Under each of a servo motor's two cable sockets, the joint has to keep out coolant at IP65. The socket's flange is 39.5 mm square with 2.5 mm corners, and four M3 screws on a 30 mm square hold it down with 0.3 N m each. A round insert, 25 mm across, passes down through the middle. The metal face below has an eight-sided opening, 33.6 mm across its sides and 35.5 mm across its cut-off corners; the screws enter blind threads in those corners. Both faces are flat, one milled and one as bought. Two go into every motor, so 40,000 a year.

Two flat faces and light screws call for a soft flat gasket. I cut it from 1 mm nitrile sheet of 50 Shore A, which stands coolant and oil, on a steel-rule die that costs little to make. The screws squeeze it to about 0.8 mm; harder sheet would give less.

The outline matches the flange, 39.5 mm square. That leaves a sealing band 2.95 mm wide along each side of the opening. At the corners it is narrower: coolant can creep down past a screw, and only 1.86 mm of gasket lies between the screw hole and the opening. That is enough, as it sits right beside the screw, where the squeeze is firmest. The screw holes are 3.2 mm, close round the M3 screws so that little of the corner is lost; the threads below are blind, so they open no way inside.

The middle is a plain 28 mm hole. It clears the insert by 1.5 mm all round, and needs no alignment with the eight-sided opening.

CAD program (build123d, mm):

```python
"""Socket gasket."""

from build123d import *

GASKET_T = 1
GASKET_HOLE_D = 3.2
GASKET_BORE = 28
SOCKET_W = 39.5
SOCKET_CORNER = 2.5
SOCKET_SCREWS = 30


def corners(across, along=None):
    along = along or across
    return [(across / 2, along / 2), (-across / 2, along / 2), (-across / 2, -along / 2), (across / 2, -along / 2)]


with BuildPart() as gasket:
    with BuildSketch():
        RectangleRounded(SOCKET_W, SOCKET_W, SOCKET_CORNER)
        Circle(GASKET_BORE / 2, mode=Mode.SUBTRACT)
        with Locations(*corners(SOCKET_SCREWS)):
            Circle(GASKET_HOLE_D / 2, mode=Mode.SUBTRACT)
    extrude(amount=GASKET_T)

result = gasket.part
```
